A GPS antenna stands on a light tower above a rover's roof. The tower has two upright sides, 4 mm thick, and needs a plate at the bottom and one at the top. Make them the same part, 20 a year.

The antenna's axis is the datum, with x rearward and y across. Each upright has a tab 28 mm long at both ends, from x = 2 to 30; the uprights' middles are at y = ±28. The tabs stand out as far as the uprights are thick. M3 screws at x = ±18, y = 0 hold the lower plate to the roof and, at the top, clamp the antenna and its metal disc. The antenna's Ø10 stem and its lead pass down the axis.

On the roof there is room from x = −29 to 48 and y = −37 to 38. The load is 0.2 kg, shaken. Dew is likely, and the lead must not chafe.

With only 0.2 kg on top, the joints matter more than the strength. I use 4 mm plywood: it glues well to the uprights, is kind to the antenna's lead, and costs little to laser-cut. Its thickness equals how far the tabs stand out, so they finish flush and the disc lies flat on the upper plate.

The plate is 64 × 72 mm, from x = −24 to 40 and y = −36 to 36, with 5 mm corners. That leaves 6 mm of wood outside each upright, enough to keep the slots closed. The slots are 28.15 × 4.15 mm, which leaves a thin film of room for glue.

Two 3.4 mm holes take the screws, and a 12 mm hole on the axis passes the Ø10 stem. Having both patterns in every plate lets one part serve as foot and cap. Varnish keeps the dew out.

The model, in CadQuery:

```python
"""Stand plate. The stand's base and its cap; the antenna's axis is z."""

import cadquery as cq

CLEAR = {2.9: 3.2, 3: 3.4, 4: 4.5, 5: 5.5}  # clearance holes
GPS_HOLES = 36
PLY = 4
STAND_SPAN = 60
STAND_TAB = (2, 30)
STAND_PLATE = (-24, 40)


half = STAND_SPAN / 2 + 6
plate = (
    cq.Workplane("XY")
    .moveTo(sum(STAND_PLATE) / 2, 0)
    .rect(STAND_PLATE[1] - STAND_PLATE[0], 2 * half)
    .extrude(PLY)
    .edges("|Z")
    .fillet(5)
    .faces(">Z")
    .workplane(origin=(0, 0, PLY))
    .pushPoints([(sum(STAND_TAB) / 2, side * (STAND_SPAN - PLY) / 2) for side in (-1, 1)])
    .rect(STAND_TAB[1] - STAND_TAB[0] + 0.15, PLY + 0.15)
    .cutThruAll()
    .pushPoints([(i * GPS_HOLES / 2, 0) for i in (-1, 1)])
    .hole(CLEAR[3])
    .pushPoints([(0, 0)])
    .hole(12)
)

result = plate
```
